The curved door of a delivery robot turns on an upright 12 mm spindle, and this part holds the spindle's two 6001 bearings (12 x 28 x 8 mm) with a 14 mm spacer between them, under a 3 mm steel deck. The deck has a 24 mm hole for the spindle and four 4.5 mm holes on a 46 mm circle, and its underside closes the bearings in from above, with 0.2 mm of end play. A hand that presses on the door tilts the spindle with up to 10 N m, a circlip on the spindle's lower end must stay reachable from below, cables cross 35 mm under the deck, and 2,000 are needed a year.

Both bearings should lie in one bore cut in one setting, so that they line up. That makes a turned part. Aluminium is stiff enough: with the bearings' middles 22 mm apart, 10 N m puts 10 / 0.022 = 455 N on each, which a 4 mm wall carries easily.

The depth is a sum: two bearings of 8 mm, the 14 mm spacer and 0.2 mm of play make 30.2 mm. A 3 mm floor under them brings the whole to 33.2 mm, clear of the cables. The floor has a 24 mm hole. Its edge carries the outer ring, and the circlip can be reached through it.

Outside, the body is 36 mm across, with a flange 58 mm wide and 6 mm thick against the deck. The flange has four M4 threads on the 46 mm circle, so the screws go in from above and need no nuts. The deck serves as the lid, which saves a cover and its screws.

The model, in CadQuery:

```python
"""Bearing housing. Hangs under the drive deck, which shuts the bearings in."""

import cadquery as cq

CHAMFER = 0.5
DRIVE_DECK_Z = 375
BEARING = (12, 28, 8)
BEARING_SPACER_L, BEARING_SHOULDER, END_PLAY = 14, 24, 0.2
HOUSING_D, HOUSING_FLANGE, HOUSING_SCREWS, HOUSING_FLOOR = 36, (58, 6), 46, 3

UPPER_BEARING_Z = DRIVE_DECK_Z - END_PLAY - BEARING[2]
LOWER_BEARING_Z = UPPER_BEARING_Z - BEARING_SPACER_L - BEARING[2]

deep = DRIVE_DECK_Z - LOWER_BEARING_Z
body = cq.Workplane("XY").circle(HOUSING_D / 2).extrude(-(deep + HOUSING_FLOOR))
housing = (
    cq.Workplane("XY")
    .circle(HOUSING_FLANGE[0] / 2)
    .extrude(-HOUSING_FLANGE[1])
    .union(body)
    .faces(">Z")
    .workplane(origin=(0, 0, 0))
    .hole(BEARING[1], deep)
    .faces("<Z or >Z")
    .edges()
    .chamfer(CHAMFER)
    .faces(">Z")
    .workplane(origin=(0, 0, 0))
    .hole(BEARING_SHOULDER)
    .faces(">Z")
    .workplane(origin=(0, 0, 0))
    .polarArray(HOUSING_SCREWS / 2, 45, 360, 4)
    .hole(4)
)

result = housing
```
